In a bag gripper, a row of hooks swings on this shaft into the bag.

- It turns between two legs whose inner faces are 370 mm apart and outer faces 400.
- Each leg holds a ball bearing 12 × 24 × 6. The bearings' inner faces are 378 mm apart.
- Five hooks with 8 mm shanks, 80 mm apart about the middle, pass across the shaft and are clamped by M8 nuts on both sides. They must not turn.
- A 12 mm thick lever sits 60 mm off the middle, made to suit the shaft. An air cylinder pushes it with 754 N, which gives 24 N m.
- The bag pulls with 245 N on the row.
- Powder and scraps of bag get everywhere.
- 120 a year, two per gripper.

Nuts want flats to sit on and a lever wants something to grip, so I start from 20 mm square bar. Stainless 304 needs no paint, which hooks and dust would scrape off.

The cylinder bends the shaft most: 754 × 132 × 252 / 384 = 65 N m at the lever. At the next cross hole about 60 N m act on 11.8 × 20² / 6 = 787 mm³, or 76 MPa. A slanting push can make it 90, still well under the yield point of about 200.

The square is 366 mm long and clears each leg by 2 mm. Both ends are turned to a 15 mm collar, which touches only the bearing's inner ring, and a 12.01 mm journal for a press fit. The collars leave 0.3 mm of end play.

Nine 8.2 mm holes run across at 40 mm pitch. Five of them are crossed by a 3 mm pin hole, so that a pin keeps each hook from turning.

The model, in build123d:

```python
"""Hook shaft."""

from build123d import *

LEAD_IN = 0.5
DECK_L = 400
FLAT_T = 15
LEG_Y = (DECK_L - FLAT_T) / 2
BEARING_BORE = 12
BEARING_W = 6
BEARING_SUNK = 10
JOURNAL = BEARING_BORE + 0.01
SHAFT_SQUARE, SHAFT_COLLAR, END_PLAY = 20, 15, 0.3
SHAFT_BODY = LEG_Y - FLAT_T / 2 - 2  # half lengths: the square, the collars, the ends
SHAFT_SHOULDER = LEG_Y - FLAT_T / 2 + BEARING_SUNK - BEARING_W - END_PLAY / 2
SHAFT_END = DECK_L / 2 - 1
HOOK_HOLES = [40 * k for k in range(-4, 5)]
HOOK_HOLE = 8.2
HOOK_PIN = 3
DOWN = (Align.CENTER, Align.CENTER, Align.MAX)


def place(point, axis=(0, 0, 1), x=None):
    """A place whose z lies along axis."""
    return Location(Plane(origin=point, x_dir=x or ((0, 1, 0) if abs(axis[0]) > 0.9 else (1, 0, 0)), z_dir=axis))


def holes(diameter, points, face, depth):
    """Holes into a face: a height, or a place whose z looks out of the metal."""
    with Locations(face if isinstance(face, Location) else Pos(0, 0, face)):
        with Locations(*points):
            Cylinder(diameter / 2, depth, align=DOWN, mode=Mode.SUBTRACT)


HOOK_PIN_AT = place((0, SHAFT_SQUARE / 2, 0), (0, 1, 0))

with BuildPart() as shaft:
    Box(SHAFT_SQUARE, SHAFT_SQUARE, 2 * SHAFT_BODY)
    Cylinder(SHAFT_COLLAR / 2, 2 * SHAFT_SHOULDER)
    Cylinder(JOURNAL / 2, 2 * SHAFT_END)
    ends = shaft.edges().group_by(Axis.Z)
    chamfer(ends[0] + ends[-1], LEAD_IN)
    holes(HOOK_HOLE, [(0, z) for z in HOOK_HOLES], place((SHAFT_SQUARE / 2, 0, 0), (1, 0, 0)), SHAFT_SQUARE)
    holes(HOOK_PIN, [(0, z) for z in HOOK_HOLES[::2]], HOOK_PIN_AT, SHAFT_SQUARE)

result = shaft.part
```
